- Carries the rotor of a 3,000 rpm servo motor, drives the machine, and turns a brake hub and a position sensor.
- Stations in mm behind the mounting face:
  - Output: M6 from -44, 1:10 taper from -32 to -14 with 11 mm at the large end, 3 x 5 Woodruff key at -23
  - Seal lip for 15 mm, between -3 and 4
  - Bearings: 15 mm bore at 6 to 17, 12 mm bore at 85 to 95
  - Rotor plates: 18 H7 at 19.5 to 25.5 with a 3 mm key, 17.5 H7 at 69.5 to 75.5; magnets between them reach in to radius 9.8
  - Brake hub: 10 H7 at 102 to 114, 3 x 3 x 10 key
  - Coupling slot: takes a tongue 3 mm thick and 3 mm long, ending at 129; one of its flats faces the same way as the rotor plate's key, since the sensor tells the magnets' place by it
- The front bearing locates the shaft both ways.
- Loads: 245 N across at -23, 78 N along, 3.5 N m peak.
- 6,000 a year.

Everything behind the front bearing goes on from the rear, so the diameters step down that way from a 20 mm collar. The rear plate's seat, 17.535 mm, lets the front plate's 18 mm bore pass freely, and both plates start to grip only in the last 4.5 mm. Between them a 17.3 mm waist clears the magnets by 1.15 mm.

The highest bending stress is at the 11 mm step, 17 mm behind the load: 245 x 17 / 131 mm³ = 32 MPa. C45 carries that easily, and it can be hardened where the seal's lip runs.

The shaft is turned from bar, its keyseats and tongue are milled, and the seats are ground between centres. Run-out grooves at the bearing shoulders and at the collar let the wheel finish square. A 14.3 mm groove ahead of the front bearing takes a circlip, so thrust passes both ways. Another behind the hub retains it.

CAD program (OpenSCAD, mm):

```openscad
// Shaft.

$fn = 96;

EPS = 0.01;
LEAD_IN = 0.5;
PILOT_H = 3;
SHEET = 0.5;
FULL_SHEETS = 82;
CORE_FROM = 27;
CORE_TO = CORE_FROM + FULL_SHEETS * SHEET;
STACK_MIDDLE = (CORE_FROM + CORE_TO) / 2;
ROTOR_SHEETS = 88;
END_PLATE_LENGTH = 6;
// s6 in H7; the seats are stepped, so both plates grip in the last 4.5 only
END_PLATE_BORE = 18;
REAR_PLATE_BORE = 17.5;
PLATE_PRESS = 0.035;
PLATE_STROKE = 4.5;
ROTOR_KEY_LENGTH = 6;  // DIN 6885; it clocks the magnets to the shaft
ROTOR_STACK = ROTOR_SHEETS * SHEET;
ROTOR_FROM = STACK_MIDDLE - ROTOR_STACK / 2;
ROTOR_TO = STACK_MIDDLE + ROTOR_STACK / 2;
FRONT_BEARING = [15, 35, 11];  // 6202, captured
FRONT_BEARING_AT = 6;
REAR_BEARING = [12, 32, 10];  // 6201, free to slide in its housing
REAR_BEARING_AT = 85;
FRONT_BEARING_TO = FRONT_BEARING_AT + FRONT_BEARING[2];
REAR_BEARING_TO = REAR_BEARING_AT + REAR_BEARING[2];
CLIP_SLOT = 1.1;
FRONT_CLIP_GROOVE = 14.3;
HUB_CLIP_GROOVE = 9.6;
HUB_BORE = 10;
HUB_AT = 102;
HUB_LENGTH = 12;
KEY = 3;
KEY_LENGTH = 10;
KEY_DEPTH = 1.8;
OLDHAM_AT = 126.5;
OLDHAM_FLOAT = 0.5;
TONGUE_T = 3;
TONGUE_LENGTH = 3;
SHAFT_FROM = -44;
SHAFT_TO = OLDHAM_AT - OLDHAM_FLOAT + TONGUE_LENGTH;
TAPER_D = 11;
TAPER_FROM = -32;
TAPER_TO = -14;
NOSE_AT = -6;
TAPER_SMALL = TAPER_D - (TAPER_TO - TAPER_FROM) / 10;
END_THREAD = 6;
THREAD_RELIEF = [4.5, 2];
WOODRUFF_D = 13;
WOODRUFF_AT = -23;
WOODRUFF_FLOOR = 1.3;
WOODRUFF_SEAT = 2.98;
// k5, k5 and p6
FRONT_SEAT = 15.005;
REAR_JOURNAL = 12.005;
HUB_SEAT = 10.02;
SEAL_LAND = 14.99;
COLLAR_D = 20;
WAIST_D = 17.3;
SHOULDER_D = 16;
REAR_PASS = 11.8;
TAIL_D = 9;
PLATE_SEAT = END_PLATE_BORE + PLATE_PRESS;
REAR_PLATE_SEAT = REAR_PLATE_BORE + PLATE_PRESS;
COLLAR_TO = ROTOR_FROM - END_PLATE_LENGTH;
HUB_TO = HUB_AT + HUB_LENGTH + 0.1;
RELIEF_W = 1.5;
RELIEF_DEPTH = 0.25;
CENTRE_D = 2;

// The shaft's outline as [diameter, station], without its grooves.
SHAFT_CORNERS = [
    [END_THREAD - 3 * LEAD_IN, SHAFT_FROM],
    [END_THREAD, SHAFT_FROM + 1.5 * LEAD_IN],
    [END_THREAD, TAPER_FROM],
    [TAPER_SMALL, TAPER_FROM],
    [TAPER_D, TAPER_TO],
    [TAPER_D, NOSE_AT],
    [SEAL_LAND - 2, NOSE_AT],
    [SEAL_LAND, -PILOT_H],
    [SEAL_LAND, FRONT_BEARING_AT],
    [FRONT_SEAT, FRONT_BEARING_AT],
    [FRONT_SEAT, FRONT_BEARING_TO],
    [COLLAR_D, FRONT_BEARING_TO],
    [COLLAR_D, COLLAR_TO],
    [PLATE_SEAT, COLLAR_TO],
    [PLATE_SEAT, COLLAR_TO + PLATE_STROKE],
    [WAIST_D, ROTOR_FROM],
    [WAIST_D, ROTOR_TO - 2 * LEAD_IN],
    [REAR_PLATE_SEAT, ROTOR_TO],
    [REAR_PLATE_SEAT, ROTOR_TO + PLATE_STROKE],
    [SHOULDER_D, ROTOR_TO + PLATE_STROKE + 3],
    [SHOULDER_D, REAR_BEARING_AT],
    [REAR_JOURNAL, REAR_BEARING_AT],
    [REAR_JOURNAL, REAR_BEARING_TO],
    [REAR_PASS, REAR_BEARING_TO + LEAD_IN],
    [REAR_PASS, HUB_AT],
    [HUB_SEAT, HUB_AT],
    [HUB_SEAT, HUB_TO + 3],
    [TAIL_D, HUB_TO + 5],
    [TAIL_D, SHAFT_TO - LEAD_IN],
    [TAIL_D - 2 * LEAD_IN, SHAFT_TO]
];

// [root diameter, station, width]
SHAFT_GROOVES = [
    [THREAD_RELIEF[0], TAPER_FROM - THREAD_RELIEF[1], THREAD_RELIEF[1]],
    [FRONT_CLIP_GROOVE, FRONT_BEARING_AT - CLIP_SLOT, CLIP_SLOT],
    [FRONT_SEAT - 2 * RELIEF_DEPTH, FRONT_BEARING_TO - RELIEF_W, RELIEF_W],
    [PLATE_SEAT - 2 * RELIEF_DEPTH, COLLAR_TO, RELIEF_W],
    [REAR_JOURNAL - 2 * RELIEF_DEPTH, REAR_BEARING_AT, RELIEF_W],
    [HUB_CLIP_GROOVE, HUB_TO, CLIP_SLOT]
];

// [floor, middle, length]
KEYSEATS = [
    [HUB_BORE / 2 - KEY_DEPTH, HUB_AT + HUB_LENGTH / 2, KEY_LENGTH],
    [END_PLATE_BORE / 2 - KEY_DEPTH, COLLAR_TO + END_PLATE_LENGTH / 2, ROTOR_KEY_LENGTH]
];

// Half of the shaft's section, as [radius, z].
module shaft_section() {
    centre = CENTRE_D / 2 / tan(30);
    difference() {
        polygon(concat(
            [[0, SHAFT_FROM + centre], [CENTRE_D / 2, SHAFT_FROM]],
            [for (c = SHAFT_CORNERS) [c[0] / 2, c[1]]],
            [[CENTRE_D / 2, SHAFT_TO], [0, SHAFT_TO - centre]]
        ));
        for (g = SHAFT_GROOVES)
            translate([g[0] / 2, g[1]])
                square([COLLAR_D, g[2]]);
    }
}

module keyseat(floor_at, middle, length) {
    translate([floor_at, 0, middle])
        rotate([90, 0, 90])
            linear_extrude(KEY)
                hull()
                    for (side = [-1, 1])
                        translate([0, side * (length - KEY) / 2])
                            circle(d = KEY);
}

// What is milled off the round end to leave an Oldham tongue along y.
module tongue_cut(shoulder) {
    for (side = [0, 1])
        mirror([side, 0, 0])
            translate([TONGUE_T / 2, -TAIL_D, shoulder])
                cube([TAIL_D, 2 * TAIL_D, TONGUE_LENGTH + EPS]);
}

module shaft() {
    difference() {
        rotate_extrude()
            shaft_section();
        for (k = KEYSEATS)
            keyseat(k[0], k[1], k[2]);
        tongue_cut(SHAFT_TO - TONGUE_LENGTH);
        translate([0, WOODRUFF_FLOOR + WOODRUFF_D / 2, WOODRUFF_AT])
            rotate([0, 90, 0])
                cylinder(d = WOODRUFF_D, h = WOODRUFF_SEAT, center = true);
    }
}

shaft();
```
